Where the tool drive's output leaves the underside of our picking robot, a lip seal keeps wash water out of the gearbox. We need a part that holds this seal in and takes the heads of the gearbox's bolts.

Measure from the outer face of the gearbox's seat. The seat is 86 mm across and 18 mm thick, with a 62 mm bore that is chamfered 1 mm at its mouth. The seal, 50 × 62 × 7 mm, lies in that bore with its face 1 mm in. The output is 50 mm in diameter, turns at 600 rpm and ends 9 mm outside the seat. Eight M4 × 30 hexagon bolts on a 76 mm circle come from outside, pass through the seat and enter threads 10 mm deep in the gearbox. They hold it against 22 N m.

It faces open food and is hosed daily. One per robot, 150 a year.

The seal must not creep out, and the bolts need a firm, even seat. One turned ring of stainless 304 does both, and bare stainless has no coating to lose over food.

The flange is 86 mm across, like the seat, and 4 mm thick. An M4 × 30 bolt then passes 4 + 18 mm and has 8 mm in the gearbox's thread, twice its diameter, without touching bottom. Eight 4.5 mm holes take the bolts.

On the inner side a 1 mm step of 61.75 mm diameter enters the seat's bore. It reaches the seal's face, but hardly centres the ring, as the chamfer at the bore's mouth is just as deep. The bolts do that: on them the ring's 4.5 mm holes can shift by 0.25 mm, half of the 0.5 mm gap round the output.

The bore is 51 mm, which leaves 0.5 mm round the turning output. A collar 64 mm across stands 3 mm out, so that narrow gap is 8 mm long and a water jet loses force before it meets the lip. The bolt heads clear the collar by about 2 mm.

CAD program (build123d, mm):

```python
"""Tool seal ring."""

import math
from types import SimpleNamespace
from build123d import *

SECTORS = (0, 120, 240)
SHOULDER_R, SHOULDER_Z = 230, -265
ARM_L, ELBOW_DROP = 380, 28
ARM_ANGLE = 1
ROD_L = 900
PLATE_R = 50
DEPTH = 190
POD_X = 42
LOBE_ANGLE = -10
CLEAR = {4: 4.5, 5: 5.5, 6: 6.6, 8: 9}
CHAMFER = 0.5
COVER_TILT = 12
RING_T, COLLAR_H, RING_PILOT, RING_GAP = 4, 3, 1, 0.5
MAIN = SimpleNamespace(  # the robot's other drives; they do not shape this ring
    ratio=40, out_d=70, pilot=90, seal_w=10, ring_d=120, collar=92, circle=108, bolts=16, bolt=5,
    gear_d=96, gear_l=155, gear_bearing=(86, 12), sun_d=14, hub_d=42, clamp=6, clamp_l=16,
    frame=108, spigot=95, screw_circle=115, screw=8, screw_l=25, foot=12, notch=31, shaft_d=19, shaft_l=40,
    length=271, bore=86, rotor_d=44, bearing=(20, 47, 14), stator=(28, 166), brake=(196, 228), encoder_end=260,
    socket_z=232, socket_way=-1)
TOOL = SimpleNamespace(  # the tool drive, with its seat, bolts and this ring
    ratio=10, out_d=50, pilot=62, seal_w=7, ring_d=86, collar=64, circle=76, bolts=8, bolt=4,
    gear_d=68, gear_l=81, gear_bearing=(60, 8), sun_d=8, hub_d=29, clamp=4, clamp_l=12,
    frame=70, spigot=60, screw_circle=82, screw=5, screw_l=16, foot=8, notch=24, shaft_d=11, shaft_l=23,
    length=213, bore=56, rotor_d=32, bearing=(12, 28, 8), stator=(20, 128), brake=(148, 176), encoder_end=201,
    socket_z=181, socket_way=1)
SPIGOT_PLAY = 0.25
FLANGE_FACE = -24


def polar(r, angle):
    return r * math.cos(math.radians(angle)), r * math.sin(math.radians(angle))


def turned(point, angle):
    c, s = polar(1, angle)
    return (c * point[0] - s * point[1], s * point[0] + c * point[1], *point[2:])


ELBOW_Y, ELBOW_Z = (a + b for a, b in zip(turned((-ARM_L, -ELBOW_DROP), ARM_ANGLE), (-SHOULDER_R, SHOULDER_Z)))
MOVER_Z = ELBOW_Z - math.sqrt(ROD_L**2 - (ELBOW_Y + PLATE_R) ** 2)
TOP = -MOVER_Z - FLANGE_FACE


def outline(*corners):
    """A face with straight sides; a corner (x, y, r) is rounded to r."""
    with BuildSketch() as face:
        Polygon(*[c[:2] for c in corners], align=None)
        for x, y, *radius in corners:
            if radius:
                fillet(face.vertices().sort_by_distance((x, y, 0))[0], radius[0])
    return face.sketch


def lathe_section(*points):
    """Half section (radius, z) of a round piece, ready to revolve about z."""
    return Plane.XZ * outline(*points)


def bolt_ring(drive):
    return [polar(drive.circle / 2, (n + 0.5) * 360 / drive.bolts) for n in range(drive.bolts)]


def axis_at(origin, z, x=None):
    return Location(Plane(origin, z_dir=z, x_dir=x))


HOUSING = Pos(0, 0, TOP)
PODS = [HOUSING * Rot(0, 0, a) for a in SECTORS]
TILTED = (0, *polar(1, COVER_TILT))
MAIN.places = [pod * axis_at((POD_X, -SHOULDER_R, SHOULDER_Z), (1, 0, 0), TILTED) for pod in PODS]
TOOL.places = [HOUSING * Pos(0, 0, -DEPTH) * Rot(0, 0, 180 + LOBE_ANGLE)]
for unit in (MAIN, TOOL):
    unit.motors = [at * Pos(0, 0, unit.gear_l) for at in unit.places]
drive = TOOL

bore, pilot, r, collar, c = drive.out_d / 2 + RING_GAP, (drive.pilot - SPIGOT_PLAY) / 2, drive.ring_d / 2, drive.collar / 2, 2 * CHAMFER
front = -RING_T - COLLAR_H
with BuildPart() as ring:
    revolve(lathe_section((bore, front), (collar - c, front), (collar, front + c), (collar, -RING_T), (r - c, -RING_T),
                          (r, c - RING_T), (r, 0), (pilot, 0), (pilot, RING_PILOT), (bore, RING_PILOT)), Axis.Z)
    with Locations(*bolt_ring(drive)):
        Hole(CLEAR[drive.bolt] / 2)

result = ring.part
```
